I need the rod for the end stop of our robot's turntable. A slider runs on it, greased, up to 69 mm either side of the middle. When the arm overruns, a dog knocks the slider along the rod into a steel tube that folds up at 122 kN. The dog strikes 47 mm above the rod's axis, so the rod is bent as well: count on 3.2 kN m beside the slider. It must come through that still usable.

The rod lies level in two seats in a cast block. Their inner faces are 347 mm apart and their outer faces 426 mm. It has to go in endways, through both tubes, which have a bore of 37 mm. Slider and seats will be reamed 0.1 mm over whatever diameter you choose. An M6 set screw comes down on it 192.5 mm each side of the middle. Dusty hall, 300 a year.

Bending decides this rod. The tubes allow just under 37 mm, so I use nearly all of it: 35.9 mm, which lets the bores be reamed to a standard 36. The section modulus is π × 35.9³/32 = 4,540 mm³, and 3.2 kN m makes 705 MPa.

That calls for quenched and tempered 42CrMo4, which yields at about 750 MPa in this size. A rod of S355 would give way at 35.9³/6 × 345 = 2.7 kN m.

Bright bar is faced, chamfered and ground over its whole length, since the slider may stand anywhere in the middle and the ends must slide through both seats. It is 424 mm long, so it fills both seats without standing out. A 1 mm chamfer at each end finds the bores. There are no grooves or cross holes to weaken it; the set screws bear on the plain surface. Blackening and grease keep off rust.

CAD program (build123d, mm):

```python
"""Stop rod."""

from build123d import *

CENTRE = [(0, 0)]
DRAG_ROD = 36
DRAG_HALF = 212


def revolved(profile, spots, on):
    """A profile of (radius, height), revolved about each spot."""
    solid = Solid.revolve(Face(Wire.make_polygon([(r, 0, z) for r, z in profile])), 360, Axis.Z)
    return [on.location * Pos(*spot) * solid for spot in spots]


def turned(profile, spots=CENTRE, on=Plane.XY, mode=Mode.ADD):
    add(revolved(profile, spots, on), mode=mode)


STOP_ROD_D = DRAG_ROD - 0.1
STOP_ROD_END = [(STOP_ROD_D / 2 - 1, -DRAG_HALF), (STOP_ROD_D / 2, 1 - DRAG_HALF)]


def solid_of(profile):
    turned([(0, profile[0][1]), *profile, (0, profile[-1][1])])


with BuildPart() as part:
    solid_of(STOP_ROD_END + [(r, -z) for r, z in STOP_ROD_END[::-1]])

result = part.part
```
